You design the main beam of the arm's forearm. Origin: the elbow's vertical axis, at the beam's mid-height; x points to the tool.

A 60 mm hollow spindle passes up through the beam at x = 0 and is welded in. In front a 76 mm round tube continues on the same centreline, through a welded end cap. Payload, tool and swivel hang at x = 750 and weigh 850 N. A 20 mm hose conduit leaves the spindle's top, arches over, comes down into the beam at about 30° near x = 190 and runs on inside to the round tube.

Below, an end stop passes 55 mm under the centreline; the striker that meets it, 36 mm long and 20 mm wide, is welded under the beam at x = 106. Behind, a brake stands 66 mm from the axis, and a 5 mm end cap must still fit in front of it. 60 a year.

Square tube gives flat walls for the spindle, the caps and the conduit's opening. A section of 100 × 100 × 3 mm puts the underside at 50 mm, 5 mm clear of the stop. It runs from x = -50 to 442, so the rear cap ends at 55 mm, ahead of the brake.

The spindle goes through both walls in 60.4 mm holes. Welded top and bottom, 100 mm apart, it passes its moment on as a couple and doesn't bend one thin wall.

The conduit cuts the top wall at a slant, so it needs a slot, not a round hole: 80 × 30 mm, centred at x = 195. Below it, at x = 182, is a 36 mm hole. That section is the weakest away from the spindle: 850 N × 0.568 m = 483 N m on about 25,700 mm³ is 19 MPa.

S235 tube is sawn to length, and the openings are milled.

CAD program (build123d, mm):

```python
"""Forearm box."""

from build123d import *

ELBOW_SEAL = (60, 80, 8)
BOX_W = 100
BOX_WALL = 3
BOX_R = 8
BOX_REAR = -50
BOX_FRONT = 442
BOX_SLOT_X = 195
BOX_SLOT = (80, 30)
BOX_HOLE_X = 182
BOX_HOLE_D = 36
WELD_GAP = 0.2
DOWN = (Align.CENTER, Align.CENTER, Align.MAX)
Z = Vector(0, 0, 1)
CUT = Mode.SUBTRACT


def facing(x, y, z, way):
    """A place whose z axis points along way."""
    return Location(Plane((x, y, z), z_dir=way))


def box_section(width, wall, radius):
    with BuildSketch() as section:
        RectangleRounded(width, width, radius)
        RectangleRounded(width - 2 * wall, width - 2 * wall, radius - wall, mode=CUT)
    return section.sketch


def bore(d, depth):
    """A flat-bottomed or through hole, down from the current places."""
    Cylinder(d / 2, depth, align=DOWN, mode=CUT)


with BuildPart() as p:
    extrude(Plane.YZ.offset(BOX_REAR) * box_section(BOX_W, BOX_WALL, BOX_R), BOX_FRONT - BOX_REAR)
    Hole(ELBOW_SEAL[0] / 2 + WELD_GAP)
    with BuildSketch(Plane.XY.offset(BOX_W / 2)):
        with Locations((BOX_SLOT_X, 0)):
            SlotOverall(*BOX_SLOT)
    extrude(amount=-BOX_WALL, mode=CUT)
    with Locations(facing(BOX_HOLE_X, 0, -BOX_W / 2, -Z)):
        bore(BOX_HOLE_D, BOX_WALL)

result = p.part
```
